A rover's gripper needs an eye. Please hold a machine vision camera beside it, looking along the fingers.

Datum: the gripper's axis at the tool flange, z toward the fingertips, y toward the camera.
- The camera is 29 mm square and 40 mm long, centred at y = 86, with its front face at z = 2. The lens screws on in front, and a network plug goes in behind. On the side facing away from the gripper it has M3 threads at z = -8 and -28.
- The gripper's base plate offers its back face, at z = 0, out to y = 64. It has holes for two 2.9 mm tapping screws at x = ±11, y = 56, and 6.5 mm of screw comes through.
- Behind the plate the arm's last link, 74 mm across, lies on the axis. Stay clear of it.

Camera and lens weigh 240 g. Two a year, for a dusty yard.

With 240 g to carry and two pieces a year, a print in PA12 is strong enough, needs no tool, and takes tapping screws directly.

The bracket is a square sleeve, 37 mm wide, open at both ends for lens and plug. Its pocket leaves 0.3 mm at each side of the camera and 0.5 mm toward the gripper. The camera is drawn against the outer wall, 4 mm thick, by two M3 screws through 3.4 mm holes. That wall therefore sets its direction.

Toward the gripper the sleeve grows into a solid wedge under the base plate. It is 8 mm deep at its tip and slopes down to the sleeve's full 40 mm, so the camera's weight doesn't hang on a thin tongue. The tip stops at y = 42, which is 5 mm clear of the arm's link.

Two 2.3 mm pilot holes, 9 mm deep, take the 6.5 mm of tapping screw with room for chips.

The model, in CadQuery:

```python
"""Camera bracket."""

import cadquery as cq

CLEAR = {2: 2.4, 3: 3.4, 4: 4.5, 5: 5.5, 6: 6.6, 8: 9}
PLASTIC_PILOT = 2.3
CAMERA_W = 29
CAMERA_SCREWS = (-10, -30)
WRIST_CAMERA_Y, BRACKET_SCREWS, BRACKET_WALL = 86, [(-11, 56), (11, 56)], 4

half = CAMERA_W / 2
out = WRIST_CAMERA_Y + half + BRACKET_WALL

body = (
    cq.Workplane("YZ")
    .polyline([(42, 0), (42, -8), (66, -40), (out, -40), (out, 0)])
    .close()
    .extrude(half + BRACKET_WALL, both=True)
)
pocket = (
    cq.Workplane("XY", origin=(0, WRIST_CAMERA_Y - 0.25, -41))
    .rect(2 * (half + 0.3), CAMERA_W + 0.5)
    .extrude(42)
)
bracket_holes = (
    cq.Workplane("XY")
    .pushPoints(BRACKET_SCREWS)
    .circle(PLASTIC_PILOT / 2)
    .extrude(-9)
)
camera_holes = (
    cq.Workplane("XZ", origin=(0, out, 0))
    .pushPoints([(0, z + 2) for z in CAMERA_SCREWS])
    .circle(CLEAR[3] / 2)
    .extrude(BRACKET_WALL)
)

result = body.cut(pocket).cut(bracket_holes).cut(camera_holes)
```
